- The hard core of a 70 g foam quadcopter: it carries four geared rotor drives and the flight board.
- Datum: centre of the rotor cross, z = 0 at the foam's belly.
- Rotor axes: (±52, 0) and (0, ±55) mm; everything at the latter pair is 4 mm higher.
- Each drive: two flanged bushes, 2.8 mm across and 2 mm long, seated at z 0.5 and 7.1; a motor of 8 × 16 mm, 8.0 mm inboard, front face at z 6.1; a closing cap below z 4.5, screwed on 9.2 mm outboard and 19.4 mm inboard of the rotor's axis. Blades pass at z 11.
- Board: 28 × 36 mm, underside at z 5.3, holes at (±11.5, ±15.6).
- Down from the board through the floor: the power switch's 3.4 mm button at (−7.6, −9.5), the cell's pigtail of two 1.4 mm leads, 2 mm apart, at (9.2, −5.3), and a lamp's light at (0, −8.8).
- A top cover fixes at (±16.3, ±15), z 16.6, through the foam; a battery bay below at (±16.7, ±15), located by 1.6 mm pegs at (±9, 0).
- Two leads of 0.7 mm run from each motor to the board. Their plug, 4.3 × 3.2 mm, must pass up into the arm.
- Per rotor: 0.27 N lift, 2.2 mN m. Falls of 1.5 m.
- Moulds: one side action at most. 100,000 a year.

Gear centres, bushes and motor seats must keep their places relative to each other, so I put them all in one PP moulding. PP is light and bends before it breaks.

The middle is an open tray, 30.8 × 38.8 mm at the rim, with 0.9 mm walls and four posts. Each arm is a channel 7.8 mm wide and open on top, so the leads drop in. Lift bends a side arm's root with only 0.27 × 36.6 = 10 N mm; falls ask for more. The arm's walls therefore deepen from 6 mm to about 10 mm at the tray, and 1.2 mm ribs run on across the floor to the opposite arm.

The motor seat is 8.2 mm wide with three ribs that stand 0.1 mm into the can and stop it turning.

Everything draws along z. Even the two lead hooks in each arm need no side action, because each has a window under it where the mould halves meet.

The model, in FreeCAD:

```python
"""Frame. The foam's belly, the brief's z = 0, is at z = 26 here; x and y are the brief's.

In a pod's coordinates x runs outward along the arm from the rotor's axis, and z up from the top of the rotor's hub.
"""

import math
import FreeCAD as App
import Part
from FreeCAD import Vector

SIDE_ROTOR_X, END_ROTOR_Y = 52, 55
SIDE_HUB_Z, END_RISE = 43, 4  # top of the wing rotors' hubs; the front and rear ones stand higher
ROTORS = {
    "front": (-90, END_ROTOR_Y, END_RISE, 1, 58),
    "port": (0, SIDE_ROTOR_X, 0, -1, 105),
    "rear": (90, END_ROTOR_Y, END_RISE, 1, 116),
    "starboard": (180, SIDE_ROTOR_X, 0, -1, 40),
}
BELLY_Z = 26
DRAFT = 1
FRAME_WALL = 0.9
TRAY_X, TRAY_Y = 15.4, 19.4  # half sizes at the rim
RIM_Z = 36.5  # top of the tray, of the wing arms and of their pods
POST_X, POST_Y, POST_D, POST_Z = 16.3, 15, 3.9, 42.6
ARM_W, ARM_RAMP = 7.8, (1.2, 10.5)  # the front and rear arms climb between these distances from the tray
HOOKS, HOOK_W, HOOK_T, HOOK_Z = ((-22.8, 1), (-26.2, -1)), 1.4, 0.8, -9.5  # x from the rotor and side; HOOK_Z is the underside
HOOK_ROOT, HOOK_TIP = 2.4, -1.1  # across the channel
GUSSET_Z, GUSSET_END = 26.1, 21  # the arm's walls deepen toward the tray from this far inboard of the rotor
CROSS_RIB_T, CROSS_RIB_Z = 1.2, 30.8  # the walls of opposite arms run on across the tray's floor as ribs, under the board
WINDOW_X, WINDOW_Y = (4.4, 11.2), (4.4, 12.5)  # one in each corner of the floor, for the power switch, the pigtail and air
LOWER_SCREW_X = 16.7  # in the posts' feet, for the lower cover
PEG_X, PEG_D = 9, 1.6  # locate the lower cover
SCREW_PILOT = 1.1
BOSS_D = 3
TOP_SCREW_PILOT = 1.35
MODULE = 0.3
PINION_TEETH = 15
GEAR_TEETH = 38
MOTOR_X = -(MODULE * (PINION_TEETH + GEAR_TEETH) / 2 + 0.05)
MOTOR_D = 8
CUP_R = 7.7
CUP_LOBE_R = 6.2
POD_RIM, POD_FLOOR, POD_SEAM = RIM_Z - SIDE_HUB_Z, -9.9, -12.5
MOTOR_Z = POD_FLOOR - 1  # its front face, against the floor
SLEEVE_Z, MOTOR_GRIP, TUBE_D, TUBE_Z = -14.7, 2.7, 4.6, -16.5  # the motor's seat and the bushes' tube
EAR_X = 9.2
EAR_D = 4
TAB_X = -19.4
POD_BOSS_Z = -9
DUCT_X = (-15, -13.2)
PLUG_HOLE = (-16.9, -13.3, -2.35, 2.35)  # in the arm's floor: the motor's plug passes through
CRUSH = 0.1
BUSH_D = 2.8
BUSH_L = 2
BUSH_SEAT = BUSH_L + 0.2
SHAFT_D = 1.5
PRESS = 0.08
DOTS = {1: 1, -1: 2}
DOT_D = 1.2
DOT_H = 0.3
DOT_PITCH = 2.2
ARM_DOT_X = -29.5
LAMP_HOLE_D = 2.4
BOARD_Z = 31.3
BOARD_SCREW_X, BOARD_SCREW_Y = 11.5, 15.6
LAMP_AT = (0, -8.8)


def polygon(points):
    """A closed wire through the points."""
    points = [Vector(*p) for p in points]
    return Part.Wire([Part.makeLine(a, b) for a, b in zip(points, points[1:] + points[:1])])


def oblong(x0, x1, y0, y1, z, grow=0):
    """A rectangle at z, with each side moved outward by grow."""
    x0, x1, y0, y1 = x0 - grow, x1 + grow, y0 - grow, y1 + grow
    return polygon([(x0, y0, z), (x1, y0, z), (x1, y1, z), (x0, y1, z)])


def rounded(x0, x1, y0, y1, z, r):
    """A rectangle at z with round corners."""
    corners = [(x1 - r, y0 + r, 270), (x1 - r, y1 - r, 0), (x0 + r, y1 - r, 90), (x0 + r, y0 + r, 180)]
    arcs = [Part.makeCircle(r, Vector(x, y, z), Vector(0, 0, 1), start, start + 90) for x, y, start in corners]
    edges = []
    for k, arc in enumerate(arcs):
        last = arcs[k - 1]
        edges += [Part.makeLine(last.valueAt(last.LastParameter), arc.valueAt(arc.FirstParameter)), arc]
    return Part.Wire(edges)


def lean(height, angle=DRAFT):
    return height * math.tan(math.radians(angle))


def post_places():
    return [(sx * POST_X, sy * POST_Y) for sx in (1, -1) for sy in (1, -1)]


def arm_root(bearing):
    return TRAY_Y if bearing % 180 else TRAY_X


def cone(x, y, z0, z1, d, widest, angle=DRAFT):
    """A drafted round from z0 up to z1 that is d across at its widest end, "top" or "foot"."""
    radii = (d / 2 - lean(z1 - z0, angle), d / 2)
    return Part.makeCone(*(radii if widest == "top" else radii[::-1]), z1 - z0, Vector(x, y, z0))


def bore(x, y, z0, z1, d):
    return Part.makeCylinder(d / 2, z1 - z0, Vector(x, y, z0))


def lead_in(x, y, z, d, into, size=0.3):
    """The chamfer at the mouth of a hole that runs from z up (+1) or down (-1)."""
    return Part.makeCone(d / 2 + size, d / 2 - 0.1, size + 0.1, Vector(x, y, z), Vector(0, 0, into))


def pilot(x, y, z, depth, d=SCREW_PILOT):
    """A screw's drafted pilot hole with its lead-in; a negative depth runs down."""
    hole = cone(x, y, *sorted((z, z + depth)), d + lean(abs(depth), 0.6), "foot" if depth > 0 else "top", 0.6)
    return hole.fuse(lead_in(x, y, z, d, math.copysign(1, depth), 0.2))


def tub(x0, x1, y0, y1, z0, z1, corner, widest="top", angle=DRAFT):
    """A drafted block with round corners, of the given size at its widest end."""
    rims = []
    for z in (z0, z1):
        less = lean(z1 - z if widest == "top" else z - z0, angle)
        rims.append(rounded(x0 + less, x1 - less, y0 + less, y1 - less, z, corner - less))
    return Part.makeLoft(rims, True, True)


def egg(r, lobe_r, z0, z1):
    """The pod's outline round the rotor's shaft and the motor, drafted from z1 down."""
    rims = []
    for z in (z0, z1):
        big, small = r - lean(z1 - z), lobe_r - lean(z1 - z)
        touch = math.acos((big - small) / MOTOR_X)
        a, b = ([Vector(x + radius * math.cos(touch), side * radius * math.sin(touch), z) for side in (1, -1)] for x, radius in ((0, big), (MOTOR_X, small)))
        rims.append(Part.Wire([Part.Arc(a[1], Vector(big, 0, z), a[0]).toShape(), Part.makeLine(a[0], b[0]),
                               Part.Arc(b[0], Vector(MOTOR_X - small, 0, z), b[1]).toShape(), Part.makeLine(b[1], a[1])]))
    return Part.makeLoft(rims, True, True)


def beam(stations, half, widest="top"):
    """A drafted bar along x through stations of x, foot and top."""
    sections = []
    for x, z0, z1 in stations:
        below, above = (half - lean(z1 - z0), half) if widest == "top" else (half + lean(z1 - z0), half)
        sections.append(polygon([(x, -below, z0), (x, below, z0), (x, above, z1), (x, -above, z1)]))
    return Part.makeLoft(sections, True, True)


def pod_place(name):
    bearing, length, rise = ROTORS[name][:3]
    turn = App.Placement(Vector(0, 0, 0), App.Rotation(Vector(0, 0, 1), bearing))
    return turn * App.Placement(Vector(length, 0, SIDE_HUB_Z + rise), App.Rotation())


def arm_stations(name, start, end, foot, top):
    """Along an arm in its pod's coordinates: level in the tray's wall, then the ramp, then level again."""
    bearing, length, rise = ROTORS[name][:3]
    root = arm_root(bearing) - length
    ramp = ((root + ARM_RAMP[0], -rise), (root + ARM_RAMP[1], 0)) if rise else ()
    return [(x, foot + up, top + up) for x, up in ((root + start, -rise), *ramp, (end, 0))]


def pod_rooms(name):
    """The gear's cup and the arm's open channel, in the pod's coordinates."""
    cup = egg(CUP_R - FRAME_WALL, CUP_LOBE_R - 1.8, POD_FLOOR, POD_RIM + 1)
    channel = beam(arm_stations(name, -FRAME_WALL - 0.7, DUCT_X[1] + 0.2, POD_SEAM + FRAME_WALL, POD_RIM + 1), ARM_W / 2 - FRAME_WALL)
    end_wall = Part.makeBox(5, 20, 20, Vector(0, -10, -5))
    end_wall.Placement = App.Placement(Vector(DUCT_X[1], 0, POD_SEAM), App.Rotation(Vector(0, 1, 0), DRAFT))
    return [cup, channel.cut(end_wall)]


def tray_room():
    x, y = (half - FRAME_WALL + lean(POST_Z + 1 - RIM_Z) for half in (TRAY_X, TRAY_Y))
    return tub(-x, x, -y, y, BELLY_Z + FRAME_WALL, POST_Z + 1, 1.5)


def cross_ribs():
    """They take each arm's moment straight across to the opposite one."""
    x, y = TRAY_X - FRAME_WALL / 2, TRAY_Y - FRAME_WALL / 2
    spans = [sorted((side * (ARM_W / 2 - CROSS_RIB_T), side * ARM_W / 2)) for side in (1, -1)]
    ribs = [*((*span, -y, y) for span in spans), *((-x, x, *span) for span in spans)]
    grow = lean(CROSS_RIB_Z - BELLY_Z, 0.6)
    return [Part.makeLoft([oblong(*rib, BELLY_Z + 0.5, grow), oblong(*rib, CROSS_RIB_Z)], True, True) for rib in ribs]


def window(sx, sy, z0, z1):
    return tub(*sorted(sx * x for x in WINDOW_X), *sorted(sy * y for y in WINDOW_Y), z0, z1, 1)


def arm_drop(name, x):
    """How far the arm at x lies under its level at the pod."""
    bearing, length, rise = ROTORS[name][:3]
    start, end = (arm_root(bearing) - length + along for along in ARM_RAMP)
    return rise * min(max((end - x) / (end - start), 0), 1)


def hook_windows():
    """Under each hook, through the arm's floor."""
    spans = [(x - HOOK_W / 2 - 0.15, x + HOOK_W / 2 + 0.15, *sorted((side * (HOOK_TIP - 0.15), side * HOOK_ROOT))) for x, side in HOOKS]
    grow = lean(HOOK_Z - POD_SEAM + 2)
    return [Part.makeLoft([oblong(*span, POD_SEAM - 2, grow), oblong(*span, HOOK_Z)], True, True) for span in spans]


def dot(x, y, z):
    """A raised dot under a face at z."""
    return Part.makeCone(DOT_D / 2 + 0.1, DOT_D / 2 - 0.2, DOT_H + 0.35, Vector(x, y, z + 0.35), Vector(0, 0, -1))


def lower_screws():
    return [(math.copysign(LOWER_SCREW_X, x), y) for x, y in post_places()]


def board_screws():
    return [(sx * BOARD_SCREW_X, sy * BOARD_SCREW_Y) for sx in (1, -1) for sy in (1, -1)]


def motor_seat():
    """A drafted bore with three ribs that the can crushes, so that it can't turn."""
    rib, foot = 0.5, MOTOR_Z - MOTOR_GRIP
    seat = cone(MOTOR_X, 0, SLEEVE_Z, MOTOR_Z, MOTOR_D + 0.2, "foot", 0.6)
    r = MOTOR_D / 2 - CRUSH + rib
    for angle in (60, 180, 300):
        x, y = MOTOR_X + r * math.cos(math.radians(angle)), r * math.sin(math.radians(angle))
        seat = seat.cut([bore(x, y, foot, MOTOR_Z, 2 * rib), Part.makeCone(0.1, rib, 0.8, Vector(x, y, foot - 0.8))])
    return seat


def arm_and_pod(name):
    """One arm with the upper half of its pod, in the pod's coordinates."""
    rise, sense = ROTORS[name][2:4]
    walls = arm_stations(name, -0.6, -GUSSET_END, POD_SEAM, POD_RIM)
    deepest = GUSSET_Z - SIDE_HUB_Z - rise
    walls = [(x, deepest + (POD_SEAM - deepest) * (x - walls[0][0]) / (-GUSSET_END - walls[0][0]), top) for x, _, top in walls]
    pod = beam([*walls, (MOTOR_X - 2, POD_SEAM, POD_RIM)], ARM_W / 2)
    pod = pod.cut(beam(arm_stations(name, -2, -GUSSET_END, POD_SEAM - 10, POD_SEAM), ARM_W / 2 - FRAME_WALL - 0.3, "foot"))
    pod = pod.fuse([
        egg(CUP_R, CUP_LOBE_R, POD_SEAM, POD_RIM),
        cone(EAR_X, 0, POD_SEAM, POD_BOSS_Z, EAR_D + 0.1, "top"),
    ])
    pod = pod.cut(cone(0, 0, POD_SEAM, MOTOR_Z, 2 * (CUP_R - FRAME_WALL - 0.1), "foot"))
    pod = pod.fuse([
        cone(MOTOR_X, 0, SLEEVE_Z, MOTOR_Z + 0.5, MOTOR_D + 2.1, "top"),
        cone(0, 0, TUBE_Z, MOTOR_Z + 0.5, TUBE_D, "top"),
        beam([(MOTOR_X / 2 - 0.5, SLEEVE_Z, MOTOR_Z + 0.5), (-1, SLEEVE_Z, MOTOR_Z + 0.5)], 1.9),
    ])
    pod = pod.cut(pod_rooms(name))
    inner = [cone(TAB_X, 0, POD_SEAM + 0.5, POD_BOSS_Z, BOSS_D, "foot")]
    for x, side in HOOKS:
        across = sorted((side * HOOK_TIP, side * (ARM_W - FRAME_WALL) / 2))
        inner.append(tub(x - HOOK_W / 2, x + HOOK_W / 2, *across, POD_SEAM + FRAME_WALL / 2 - arm_drop(name, x), HOOK_Z + HOOK_T, 0.3, "foot", 0.6))
    pod = pod.fuse(inner)
    pod = pod.cut(hook_windows())
    pod = pod.fuse([dot(x, 0, POD_SEAM - arm_drop(name, x)) for x in (ARM_DOT_X - k * DOT_PITCH for k in range(DOTS[sense]))])
    pod = pod.cut(motor_seat())
    pod = pod.cut(cone(MOTOR_X, 0, MOTOR_Z, POD_FLOOR, MODULE * (PINION_TEETH + 4) + 0.2, "foot", 2))
    pod = pod.cut(cone(0, 0, TUBE_Z, POD_FLOOR, SHAFT_D + 0.9, "foot", 2))
    for z, into in ((TUBE_Z, 1), (POD_FLOOR, -1)):
        pod = pod.cut([bore(0, 0, *sorted((z, z + into * BUSH_SEAT)), BUSH_D - PRESS), lead_in(0, 0, z, BUSH_D - PRESS, into, 0.15)])
    pod = pod.cut([pilot(x, 0, POD_SEAM, POD_BOSS_Z - POD_SEAM) for x in (EAR_X, TAB_X)])
    pod = pod.cut(tub(*PLUG_HOLE, POD_SEAM, POD_SEAM + FRAME_WALL, 0.4))
    return pod.removeSplitter()


def make_frame():
    """The open, ribbed tray for the board, four channel arms with their pods, and four posts that pass up through the foam."""
    posts = []
    for x, y in post_places():
        posts += [cone(x, y, BELLY_Z, RIM_Z, POST_D, "top", 0.6), cone(x, y, RIM_Z, POST_Z, POST_D, "foot")]
    frame = tub(-TRAY_X, TRAY_X, -TRAY_Y, TRAY_Y, BELLY_Z, RIM_Z, 2.5).fuse(posts).removeSplitter()
    frame = frame.makeChamfer(0.3, [e for e in frame.Edges if e.BoundBox.ZMin > POST_Z - 0.1])
    frame = frame.cut(tray_room())
    for name in ROTORS:
        place = pod_place(name).toMatrix()
        frame = frame.cut(pod_rooms(name)[1].transformed(place))
        frame = frame.fuse(arm_and_pod(name).transformed(place))
    frame = frame.fuse(cross_ribs())
    frame = frame.fuse([cone(x, y, BELLY_Z + 0.5, BOARD_Z, BOSS_D, "foot") for x, y in board_screws()]).removeSplitter()
    frame = frame.cut([pilot(x, y, BOARD_Z, BELLY_Z - BOARD_Z) for x, y in board_screws()])
    frame = frame.cut([pilot(x, y, POST_Z, -5.8, TOP_SCREW_PILOT) for x, y in post_places()])
    frame = frame.cut([pilot(x, y, BELLY_Z, 9.5) for x, y in lower_screws()])
    frame = frame.cut([window(sx, sy, BELLY_Z, BELLY_Z + FRAME_WALL) for sx in (1, -1) for sy in (1, -1)])
    frame = frame.cut(bore(*LAMP_AT, BELLY_Z, BELLY_Z + FRAME_WALL, LAMP_HOLE_D))
    frame = frame.cut([bore(x, 0, BELLY_Z, BELLY_Z + FRAME_WALL, PEG_D + 0.2) for x in (PEG_X, -PEG_X)])
    return frame.removeSplitter()


result = make_frame()
Part.show(result)
```
